Cover for the encoder at the very end of a servo motor, with the encoder's outlet in its side. Dealers take it off to change the encoder, so it must come free of a tight O-ring without damage.

Zero is the carrying flange's rear face, plus toward the tail, on the shaft axis. The flange is 90 across. It has a spigot for a 58 bore, 7 long, with an O-ring, and M4 threads on a 77 circle at 15°, 135° and 255°. The encoder is 50 across and ends at +37. Its lead is coiled behind it and needs 15 mm there.

The outlet is an M16 socket at 90°: flange 20 square, M2.5 screws on a 15 square, a 13 mm hole, solder cups reaching 9 mm in. It must pass behind the encoder and sit on a flat, sealed face. Expect coolant spray and knocks. 2,000 a year.

The cap is a deep cup with a flange and one flat, which suits a die casting in A380 that draws straight off its core. The wall is about 3.5 mm.

It is 57.5 mm long. The floor lies at +54, so 17 mm are left behind the encoder for the coiled lead. The socket's hole is centred at +44.5 and starts at +38, 1 mm past the encoder's end.

The body is 64 across at the rim and tapers with the draft. A pad, 22 mm wide in the seal area, is milled flat at radius 33. Its M2.5 threads are blind, so no screw leads water past the gasket.

Apart from holes and notches, only the rim, the 58 mm seat and the pad are machined. The seat is 8 deep with a 1 mm lead-in for the O-ring. The 5.5 mm rim takes the M4 screws, and the ribs round the body are left out where their heads sit. Two notches in the rim's face, 8 wide and 1.5 deep, let a screwdriver lever the cap off.

The model, in CadQuery:

```python
"""End cap."""

import math
import cadquery as cq

LEAD_IN, RING_LEAD_IN = 0.5, 1  # the second, where an O-ring enters
STOCK = 0.6  # machining stock on die castings
DRAFT = 1.5
CLEAR = {4: 4.5, 3: 3.4, 5: 5.5, 6: 6.6, 8: 9}
PITCH = {2.5: 0.45, 3: 0.5, 4: 0.7, 5: 0.8, 6: 1, 8: 1.25, 12: 1.75}
PRY_W, PRY_DEEP, PRY_ANGLES = 8, 1.5, (157.5, 277.5)  # notches to lever the cap off its O-ring
RIM_D = 90
RIM_EDGE = 0.4
CAP_SEAT_D, CAP_SEAT_L = 58, 7
CAP_L = 57.5
CAP_RIM_T = 5.5
CAP_D = 64
CAP_WALL = 3.5
CAP_SCREW_R, CAP_SCREW_ANGLES = 38.5, (15, 135, 255)
CAP_RIB_ANGLES = [a for a in range(0, 360, 15) if a not in (45, *CAP_SCREW_ANGLES)]
CAP_PAD_R = 33
CAP_PAD_W = 22
CAP_SOCKET_Z = 44.5
CAP_PAD_START = CAP_SOCKET_Z - 12
SIGNAL_SCREWS = 15
SIGNAL_HOLE = 13
SIGNAL_THREAD = 4.2  # blind, so that no screw leads water past the gasket


def lean(length, angle=DRAFT):
    return length * math.tan(math.radians(angle))


def polar(r, angles):
    return [(r * math.cos(math.radians(a)), r * math.sin(math.radians(a))) for a in angles]


def square(pitch):
    return [(x * pitch / 2, y * pitch / 2) for x in (-1, 1) for y in (-1, 1)]


def radial(angle, r, z):
    """The plane that faces outward at this angle and radius, with its x along the axis."""
    (x, y), = polar(1, [angle])
    return cq.Plane(origin=(r * x, r * y, z), xDir=(0, 0, 1), normal=(x, y, 0))


def outline(*points):
    """A closed sketch through points; a third number rounds that corner."""
    sketch = cq.Sketch().polygon([p[:2] for p in (*points, points[0])])
    for p in points:
        if len(p) > 2:
            corner = cq.selectors.NearestToPointSelector((p[0], p[1], 0))
            sketch = sketch.vertices(corner).fillet(p[2]).reset()
    return cq.Workplane("XZ").placeSketch(sketch)


def seat(d, mouth, floor, lead=LEAD_IN):
    """From the mouth to the floor of a bore, with its lead-in."""
    return [(d / 2 + lead, mouth), (d / 2, mouth + math.copysign(lead, floor - mouth)), (d / 2, floor)]


def rib(side, thickness, draft=DRAFT):
    """A drafted rib along +x with this side view, as thick as given at its lowest edge."""
    slab = side.extrude(thickness, both=True)
    box = slab.val().BoundingBox()
    return (
        cq.Workplane("XY", origin=(box.center.x, 0, box.zmin))
        .rect(box.xlen + 10, thickness)
        .extrude(box.zlen + 1, taper=draft)
        .intersect(slab)
    )


def turned(body, angle):
    return body.rotate((0, 0, 0), (0, 0, 1), angle)


def tapped(d, depth):
    """A blind tapped hole from z = 0 downward, with the tap drill's run-out and point."""
    core, drilled = (d - PITCH[d]) / 2, depth + 2 * PITCH[d]
    return outline(
        (0, 0), (d / 2, 0), (d / 2, -depth), (core, -depth), (core, -drilled), (0, -drilled - lean(core, 20))
    ).revolve(360, (0, 0, 0), (0, 1, 0))


def cast_end_cap():
    s, r, rim, bore, roof = STOCK, CAP_D / 2, RIM_D / 2 + STOCK, CAP_SEAT_D / 2 - STOCK, CAP_L - CAP_WALL
    slim = r - lean(CAP_L - CAP_RIM_T)
    casting = outline(
        (rim, -s), (rim - 0.2, CAP_RIM_T), (r, CAP_RIM_T, 1), (slim, CAP_L, 1.5), (0, CAP_L),
        (0, roof), (bore - lean(roof), roof, 2), (bore, -s),
    ).revolve(360, (0, 0, 0), (0, 1, 0))
    fin = rib(
        outline(
            (bore + 1, CAP_RIM_T - 1), (RIM_D / 2 - 1, CAP_RIM_T - 1), (RIM_D / 2 - 1.1, CAP_RIM_T + 0.5),
            (slim - 0.1, CAP_L - 3), (bore + 1, CAP_L - 3),
        ),
        3.5,
        0.75,
    )
    for angle in CAP_RIB_ANGLES:
        casting = casting.union(turned(fin, angle))
    pad = rib(
        outline(
            (bore + 0.5, CAP_RIM_T - 1), (CAP_PAD_R + 1.3, CAP_RIM_T - 1), (CAP_PAD_R + 0.5, CAP_L), (bore - 1, CAP_L)
        ),
        CAP_PAD_W + 1.5,
        0.75,
    )
    return casting.union(turned(pad, 90))


cap = cast_end_cap().cut(
    outline(
        (0, CAP_SEAT_L + 1), *seat(CAP_SEAT_D, 0, CAP_SEAT_L + 1, RING_LEAD_IN)[::-1],
        (RIM_D / 2 - RIM_EDGE, 0), (RIM_D / 2, RIM_EDGE), (RIM_D / 2, CAP_RIM_T + 1), (RIM_D, CAP_RIM_T + 1),
        (RIM_D, -2), (0, -2),
    ).revolve(360, (0, 0, 0), (0, 1, 0))
)
cap = cap.cut(
    cq.Workplane("XY")
    .pushPoints(polar(CAP_SCREW_R, CAP_SCREW_ANGLES))
    .circle(CLEAR[4] / 2)
    .extrude(CAP_L, both=True)
)
pry_notch = cq.Workplane("XY").center(CAP_SCREW_R + PRY_W, 0).slot2D(2 * PRY_W, PRY_W).extrude(PRY_DEEP)
for angle in PRY_ANGLES:
    cap = cap.cut(turned(pry_notch, angle))
cap = cap.cut(
    cq.Workplane(radial(90, CAP_PAD_R, CAP_PAD_START)).box(CAP_L, CAP_D, 10, centered=(False, True, False))
)
socket = radial(90, CAP_PAD_R, CAP_SOCKET_Z)
cap = cap.cut(cq.Workplane(socket).circle(SIGNAL_HOLE / 2).extrude(-10))
signal_thread = tapped(2.5, SIGNAL_THREAD).val()
cap = cap.cut(
    cq.Workplane(socket)
    .pushPoints(square(SIGNAL_SCREWS))
    .eachpoint(lambda loc: signal_thread.moved(loc), useLocalCoordinates=True)
)

result = cap
```
